- Carries a linear stage's two guide rails and both ends of its drive screw. 100 a year, used indoors.
- Datum: underside, centreline, drive end. The end faces are 457.2 mm apart.
- Rails: 15 wide, 437 long, centres at ±44.45, middle at 236 along. Seven M4 screws each at 60 pitch, reaching 9.7 below the rail. They must lie parallel. The runner blocks hang down to 4.1 above the rail's seat.
- Screw axis 24 up. A bearing housing on it reaches down to 10.7 at the drive end.
- End pieces, both ends: two M5 screws at ±28 and two 4 mm dowels at ±18, all 5.8 up.
- Machine frame: four M8 screws from below, 63.5 across by 152.4 along, centred, often refitted.
- Limit switches: M4 pairs 20 apart on the left side, about 79.8 and 392.2 along.
- Loads: 250 N down; 670 N along the screw.

The rails have to be parallel, and the housing leaves only 10.7 mm of height in the middle. One cut answers both: a channel 1.6 mm deep in a 12 mm plate. Its floor, at 10.4 mm, seats the rails and clears the housing by 0.3 mm. Its side ledges, 103.9 mm apart, locate the rails' outer sides, and they end 2.5 mm below the runner blocks.

I mill it from 6061-T6, with both seats and ledges in one set-up, and anodise it black with the seats masked. The rail threads go right through the floor, which gives the M4 screws 9.7 mm of thread.

The M8 holes are cut for wire inserts, since bare aluminium threads wear when screws are refitted. The thrust acts 24 mm up and pulls each M5 screw with 670 × 24 / 5.8 / 2 = 1.4 kN, so those threads are 15 mm deep. The dowel holes are 3.98 mm, a press fit.

The part in CadQuery (millimetres):

```python
"""Base."""

import cadquery as cq

PITCH = {2.5: 0.45, 3: 0.5, 4: 0.7, 5: 0.8, 6: 1.0, 10: 1.0}  # ISO threads, coarse but for M10
INSERT_D = 9.6
INSERT_PITCH = 1.25
INSERT_DRILL = 8.35
DOWEL_TIGHT = 3.98
LEAD_IN = 0.5
BASE_L, BASE_W, BASE_T = 457.2, 127, 12
FLOOR_Z = 10.4  # the channel that the rails stand in: each lies against its ledge, and the ledges are parallel within 0.01
MOUNT_X, MOUNT_PITCH = 31.75, 152.4  # M8 threads for the machine frame
END_M, END_X, END_Z = 5, 28, 5.8  # screws in both end faces
END_THREAD = 15
DOWEL_X = 18
DOWEL_DEPTH = 9
SWITCH_M, SWITCH_THREAD, SWITCH_PITCH = 4, 8, 20  # pairs of threads on the left, for the buyer's limit switches
RAIL_X = 44.45
RAIL_Y = 236
RAIL_W = 15
RAIL_L = 437
RAIL_M = 4
RAIL_PITCH = 60
RAIL_HOLES = 7
BLOCK_L = 26
BLOCK_SPAN = 72  # between the two blocks on a rail
END_CAP_T = 7.8
WIPER_T = 5.5
CARRIAGE_Y = 101.6
CHANNEL_X = RAIL_X + RAIL_W / 2
BLOCK_REACH = BLOCK_L / 2 + END_CAP_T + WIPER_T
TRAVEL = [RAIL_Y + way * (RAIL_L / 2 - BLOCK_SPAN / 2 - BLOCK_REACH) - CARRIAGE_Y for way in (-1, 1)]


def grid(width, length, x=0, y=0):
    """The four corners of a rectangle about x, y."""
    return [(x + i * width / 2, y + j * length / 2) for j, i in ((-1, -1), (-1, 1), (1, 1), (1, -1))]


SIDES = (-1, 1)
RAIL_HOLE_Y = [(k - (RAIL_HOLES - 1) / 2) * RAIL_PITCH for k in range(RAIL_HOLES)]
RAIL_SCREWS = [(side * RAIL_X, RAIL_Y + y) for side in SIDES for y in RAIL_HOLE_Y]
MOUNTS = grid(2 * MOUNT_X, MOUNT_PITCH, y=BASE_L / 2)
END_SCREWS = [(side * END_X, END_Z) for side in SIDES]
END_DOWELS = [(side * DOWEL_X, END_Z) for side in SIDES]
SWITCH_HOLES = [(BASE_T / 2, CARRIAGE_Y + end + side * SWITCH_PITCH / 2) for end in TRAVEL for side in SIDES]  # z, y


def tap_drill(m):
    return INSERT_DRILL if m == INSERT_D else round(m - PITCH[m], 2)


def drill_depth(m, thread):
    """How deep the tap drill goes at full diameter under a blind thread."""
    return thread + 2.5 * PITCH.get(m, INSERT_PITCH)


def tapped(points, m, thread):
    """A blind tapped hole at each point."""
    return points.cboreHole(tap_drill(m), m, thread, drill_depth(m, thread))


def seat(points, d, depth=None, lead_in=LEAD_IN):
    """A bore with a lead-in at each point."""
    return points.cskHole(d, d + 2 * lead_in, 90, depth)


base = (
    cq.Workplane("XY")
    .box(BASE_W, BASE_L, BASE_T, centered=(True, False, False))
    .copyWorkplane(cq.Workplane("XY", origin=(0, 0, FLOOR_Z)))
    .moveTo(0, BASE_L / 2)
    .rect(2 * CHANNEL_X, BASE_L)
    .cutBlind(BASE_T)
    .pushPoints(RAIL_SCREWS)
    .hole(RAIL_M)
    .pushPoints(MOUNTS)
    .hole(INSERT_D)
)

for end_face in (cq.Plane.named("XZ"), cq.Plane((0, BASE_L, 0), (-1, 0, 0), (0, 1, 0))):
    base = base.copyWorkplane(cq.Workplane(end_face))
    base = tapped(base.pushPoints(END_SCREWS), END_M, END_THREAD)
    base = seat(base.pushPoints(END_DOWELS), DOWEL_TIGHT, DOWEL_DEPTH)

base = base.copyWorkplane(cq.Workplane("ZY", origin=(-BASE_W / 2, 0, 0)))
base = tapped(base.pushPoints(SWITCH_HOLES), SWITCH_M, SWITCH_THREAD)

result = base
```
